An intermediate gear in a robot's hand turns on a ball bearing, and the bearing needs a fixed axle. The axle stands on the floor of a gear pocket in an aluminium casting. From that floor, our datum, a reamed 16 mm hole goes 32 mm down.

The bearing is 20 × 42 × 12 mm. Its inner ring must sit from 9 to 21 mm above the floor and be clamped there by a washer, 25 mm outside and 1.25 mm thick, under an M5 button screw with a 2.75 mm head. The pocket's cover closes at 26 mm.

Two gears push the same way on the idler, so the bearing's middle sees up to 2.7 kN sideways, reversing. Everything runs in grease. One per machine, 60 machines a year.

The axle is a stepped pin in 42CrMo4, turned, with both seats ground.

Below the floor it is 16.04 mm in diameter and 30 mm long, pressed into the reamed hole. A collar 26 mm in diameter and 9 mm high rests on the floor. It sets the bearing's height and spreads the load on the softer aluminium.

The bearing seat is 20.008 mm in diameter and 11.7 mm long. That is 0.3 mm shorter than the ring, so the washer clamps the ring and not the pin. The end is tapped M5, 13 mm deep. Washer and screw head reach 25 mm, 1 mm under the cover.

The weakest place is the 16 mm shank at the floor. The load acts 15 mm above it: 2.7 kN × 15 mm = 40.5 N m, or 100 MPa. That is why I use alloy steel. The thread's hole ends above this section.

CAD program (FreeCAD, mm):

```python
"""Idler pin, upright along z. The pocket's floor, the datum, lies at z = 128."""

import math
import FreeCAD as App
import Part
from FreeCAD import Vector

PITCH = 0.8
TIGHT = 0.04
SMALL_SEAT = 0.008
CROSS_D = 20
SIDE_GEAR_START = 9
SIDE_GEAR_Y = 126
GEAR_FLOOR = 128
IDLER_Y, IDLER_LIP, IDLER_PIN_D = SIDE_GEAR_Y + SIDE_GEAR_START, 2, 16
IDLER_TOP = IDLER_Y + IDLER_LIP + 12
EDGE = 0.6
TAP_D, TAP_DEPTH = 5, 13


def turn(section):
    """Revolves a half section (radius, z) about z."""
    points = [Vector(r, 0, z) for r, z in section]
    face = Part.Face(Part.makePolygon(points + points[:1]))
    return face.revolve(Vector(0, 0, 0), Vector(0, 0, 1), 360)


start, lip, top = GEAR_FLOOR - 30, IDLER_Y + IDLER_LIP, IDLER_TOP - 0.3
pin_r, collar_r, seat_r = (IDLER_PIN_D + TIGHT) / 2, 26 / 2, (CROSS_D + SMALL_SEAT) / 2

# Every outer corner is chamfered
piece = turn([
    (0, start),
    (pin_r - EDGE, start),
    (pin_r, start + EDGE),
    (pin_r, GEAR_FLOOR),
    (collar_r - EDGE, GEAR_FLOOR),
    (collar_r, GEAR_FLOOR + EDGE),
    (collar_r, lip - EDGE),
    (collar_r - EDGE, lip),
    (seat_r, lip),
    (seat_r, top - EDGE),
    (seat_r - EDGE, top),
    (0, top),
])

# Tapped hole from the top: a blind thread has chip room under it
r = TAP_D / 2
core = round(TAP_D - PITCH + 0.01, 1) / 2
bottom = TAP_DEPTH + 3 * PITCH
hole = turn([
    (0, top),
    (r, top),
    (r, top - TAP_DEPTH),
    (core, top - TAP_DEPTH),
    (core, top - bottom),
    (0, top - bottom - core / math.tan(math.radians(59))),
])

result = piece.cut(hole)
Part.show(result)
```
